From the front of a wooden cabinet door, the 19 mm hole round a lock's barrel shows a raw edge, chipped up to 2 mm outwards; this cover has to hide it and stay in place once pushed in by hand. The barrel is fixed from behind, grows from 17.5 mm across at its nose to 18.0 at the door's back, and stands 2 to 6 mm ahead of the door's face, and the cover may not reach past the nose. We need 300,000 a year, for dry rooms.

Only a thin ring fits between barrel and hole: at most 0.75 mm a side at the nose, and 0.5 at the back. That suits 0.4 mm drawing steel, drawn to a cup whose rim and bottom are then trimmed off, and nickel plated.

The skirt reaches 3 mm into the hole. Its tip measures 19.0 mm outside, so it starts by hand, and 18.2 inside, so it clears the barrel. Towards the door's face it flares to about 19.4 and wedges in the wood, without glue or a separate fixing.

The rim is 23.5 mm across and covers 2.25 mm beyond the hole's edge. It is crowned and stands about 1.2 mm ahead of the door, which keeps it behind the nose even where the barrel shows only 2 mm. The bend from skirt to rim has an outer radius of 0.8 mm, two thicknesses.

CAD program (OpenSCAD, mm):

```openscad
// Rosette. The rim bears on the door's face at z = 0.

$fn = 96;

ROSETTE_D = 23.5;
ROSETTE_T = 0.4;
ROSETTE_RISE = 1.3;
ROSETTE_RIM = 0.5;
ROSETTE_BEND_R = 0.8;
ROSETTE_BEND = 100;

// the skirt's tip enters the door's hole and its flare wedges there
DOOR_HOLE_D = 19;
SKIRT_L = 3;
SKIRT_FLARE = 0.25;

bore = DOOR_HOLE_D / 2 - ROSETTE_T;

// The point moved to the left of a heading.
function left(point, heading, distance) =
    point + distance * [-sin(heading), cos(heading)];

// Points of an arc from one heading to another, without its first point.
function arc(centre, r, from, to) =
    let (n = ceil($fn * abs(to - from) / 360))
    [for (i = [1 : n]) left(centre, from + (to - from) * i / n, -r)];

// ends of the skirt, the bend and the crown, with the profile's heading at each
skirt = [bore + SKIRT_FLARE, ROSETTE_BEND_R - ROSETTE_RISE];
skirt_heading = atan2(skirt[1] - SKIRT_L, SKIRT_FLARE);
bend_heading = skirt_heading + ROSETTE_BEND;
bend_centre = left(skirt, skirt_heading, ROSETTE_BEND_R);
bend = left(bend_centre, bend_heading, -ROSETTE_BEND_R);
crown = [ROSETTE_D / 2, -ROSETTE_RIM];
crown_heading = 2 * atan2(crown[1] - bend[1], crown[0] - bend[0]) - bend_heading;
crown_r = norm(crown - bend) / (2 * sin((crown_heading - bend_heading) / 2));
crown_centre = left(bend, bend_heading, crown_r);

// the same ends on the sheet's other face
skirt_top = left(skirt, skirt_heading, ROSETTE_T);
crown_top = left(crown, crown_heading, ROSETTE_T);

module profile() {
    polygon(concat(
        [[bore, SKIRT_L], skirt],
        arc(bend_centre, ROSETTE_BEND_R, skirt_heading, bend_heading),
        arc(crown_centre, crown_r, bend_heading, crown_heading),
        [
            [crown[0], crown_top[1] + (crown[0] - crown_top[0]) * tan(crown_heading)],
            crown_top
        ],
        arc(crown_centre, crown_r - ROSETTE_T, crown_heading, bend_heading),
        arc(bend_centre, ROSETTE_BEND_R - ROSETTE_T, bend_heading, skirt_heading),
        [[skirt_top[0] + (SKIRT_L - skirt_top[1]) / tan(skirt_heading), SKIRT_L]]
    ));
}

rotate_extrude($fn = 360)
    profile();
```
